We need the second gear of a servo train: a wheel and a pinion in one, free on a fixed 1 mm steel pin. z = 0 is the wheel's underside; a boss supports it just below.

- Driver: 9 teeth, module 0.2, 20 degrees, shift +0.55, 2.36 mm over the tips, 5.55 mm to one side, z = -0.15 to 1.75. Step 47:9.
- Driven: 45-tooth wheel, module 0.2, 20 degrees, 9.36 mm over the tips, 5.65 mm to the other side, z = 0.9 to 1.8. Step 45:11; it will be cut to suit your pinion.
- Backlash 0.03 mm in both.
- The next gear on the pin rests on top from z = 2.1.
- Case walls stand 4.88 mm from the axis.

At stall it passes on 5.3 N mm; it runs at 3,900 rpm, greased. Annual number: one million.

The driven wheel overlaps this gear's wheel in plan and starts at z = 0.9. A face of 0.6 mm leaves 0.3 mm between them, more than they can float and tilt. It is enough here: the driver pushes with only 1.3 N. The 47 teeth measure 9.48 mm over the tips, 0.14 mm clear of the walls.

The 11-tooth pinion carries 5.3 / 1.03 = 5 N. Its root radius is 5.65 - 4.68 - 0.06 = 0.91 mm, which leaves a rim of 0.4 mm round the bore. The bore has 0.03 mm of play.

A hob would need run-out between pinion and wheel, and there is none, so the gear is moulded in PA6 in one piece. Three pin gates, evenly spaced, fill the thin wheel alike all round. They sit in wells 0.25 mm deep, so the torn pips don't stand out under the wheel. The top ends at 2.07 mm, just under the next gear.

CAD program (CadQuery, mm):

```python
"""Gear 1."""

import math
import cadquery as cq


class Mesh:
    def __init__(self, module, pressure_angle, face, teeth, tips, shift):
        self.module = module
        self.pressure_angle = pressure_angle
        self.face = face
        self.teeth = teeth
        self.tips = tips
        self.shift = shift


BORE_LEAD_IN = 0.12
PIN_X, OUTPUT_X, MOTOR_X = 0, 5.65, -5.55
MESHES = (  # from the motor to the output
    Mesh(0.2, 20, 0.6, (9, 47), (2.36, 9.48), 0.55),
    Mesh(0.2, 20, 0.9, (11, 45), (2.72, 9.36), 0.2),
    Mesh(0.25, 25, 2.1, (11, 35), (3.3, 8.94), 0),
    Mesh(0.4, 25, 4.1, (7, 21), (3.78, 9.06), 0.3),
)
PINION, WHEEL = 0, 1
FACES = [mesh.face for mesh in MESHES]
TIP_CLEARANCE, BACKLASH = 0.06, 0.03
RUN_PLAY = 0.03  # of bores and journals, whose ground core pins and cavities hold 0.01
STACK_GAP = 0.03
WHEEL_GAP = 0.3  # more than two wheels can float and tilt toward each other
FIRST_WHEEL_Z = 15.15
WHEEL_Z = [FIRST_WHEEL_Z + sum(FACES[:k]) + k * WHEEL_GAP for k in range(4)]
OUTPUT_TOP = WHEEL_Z[3] + FACES[3]
PINION_TOPS = (WHEEL_Z[2] - STACK_GAP, WHEEL_Z[3] - STACK_GAP, OUTPUT_TOP)  # of gears 1 to 3
AXES_X = (MOTOR_X, PIN_X, OUTPUT_X, PIN_X, OUTPUT_X)  # motor pinion, gears 1 to 3, output
PIN_D = 1
GATE_WELL_D, GATE_WELL_DEPTH, GATE_D, GATE_PIP = 1.4, 0.25, 0.4, 0.15  # wells under the wheels hide the pips of the torn gates
WHEEL_GATES_R = 2.6
WHEEL_GATES = 3


def polar(radius, degrees):
    return radius * math.cos(math.radians(degrees)), radius * math.sin(math.radians(degrees))


def tip_radius(stage, member):
    return MESHES[stage].tips[member] / 2


def involute(angle):
    return math.tan(angle) - angle


def gear_outline(stage, member, z=0):
    """Involute teeth with full-round roots, of a mesh's pinion or wheel at height z, with the middle of one tooth on +x."""
    mesh = MESHES[stage]
    teeth, angle = mesh.teeth[member], math.radians(mesh.pressure_angle)
    centres = abs(AXES_X[stage + 1] - AXES_X[stage])
    base_r = mesh.module * teeth / 2 * math.cos(angle)
    tip_r, root_r = tip_radius(stage, member), centres - tip_radius(stage, 1 - member) - TIP_CLEARANCE
    working = math.acos(mesh.module * sum(mesh.teeth) / 2 * math.cos(angle) / centres)
    shifts = (sum(mesh.teeth) * (involute(working) - involute(angle)) - BACKLASH / mesh.module) / (2 * math.tan(angle))
    shift = mesh.shift if member == PINION else shifts - mesh.shift

    def obliquity(radius):
        return math.acos(min(base_r / radius, 1))

    def half_tooth(radius):
        return (math.pi / 2 + 2 * shift * math.tan(angle)) / teeth + involute(angle) - involute(obliquity(radius))

    def flank(radius, side, tooth):
        return polar(radius, tooth * 360 / teeth + side * math.degrees(half_tooth(radius)))

    foot_r = root_r
    for _ in range(10):  # where an arc through the root's floor is tangent to both flanks
        half_gap = math.pi / teeth - half_tooth(foot_r)
        foot_r = root_r / (math.cos(half_gap) - math.sin(half_gap) * math.tan(math.pi / 4 - (half_gap + obliquity(foot_r)) / 2))
    start_r = max(base_r, foot_r)
    radii = [start_r + (tip_r - start_r) * share for share in (0, 0.15, 0.4, 0.7, 1)]
    plan = cq.Workplane("XY", origin=(0, 0, z)).moveTo(*flank(start_r, -1, 0))
    for k in range(teeth):
        plan = (
            plan.spline([flank(radius, -1, k) for radius in radii[1:]], includeCurrent=True)
            .threePointArc(polar(tip_r, k * 360 / teeth), flank(tip_r, 1, k))
            .spline([flank(radius, 1, k) for radius in radii[-2::-1]], includeCurrent=True)
            .threePointArc(polar(root_r, (k + 0.5) * 360 / teeth), flank(start_r, -1, k + 1))
        )
    return plan.close()


def gate_well():
    return (
        cq.Workplane("XZ")
        .polyline([
            (0, 0),
            (GATE_WELL_D / 2, 0),
            (GATE_WELL_D / 2 - GATE_WELL_DEPTH / 2, GATE_WELL_DEPTH),
            (GATE_D / 2 + GATE_PIP / 3, GATE_WELL_DEPTH),
            (GATE_D / 2, GATE_WELL_DEPTH - GATE_PIP),
            (0, GATE_WELL_DEPTH - GATE_PIP),
        ])
        .close()
        .revolve(360, (0, 0), (0, 1))
    )


stage = 0
shaft_d = PIN_D

height = PINION_TOPS[stage] - WHEEL_Z[stage]
well = gate_well().val()
wells = (
    cq.Workplane("XY")
    .polarArray(WHEEL_GATES_R, 0, 360, WHEEL_GATES)
    .eachpoint(lambda loc: well.moved(loc))
)
gear = (
    gear_outline(stage, WHEEL)
    .extrude(FACES[stage])
    .union(gear_outline(stage + 1, PINION, FACES[stage]).extrude(height - FACES[stage]))
    .cut(cq.Workplane("XY").circle((shaft_d + RUN_PLAY) / 2).extrude(height))
    .cut(cq.Workplane(obj=cq.Solid.makeCone(shaft_d / 2 + BORE_LEAD_IN, shaft_d / 2, BORE_LEAD_IN)))
    .cut(wells)
)

result = gear
```
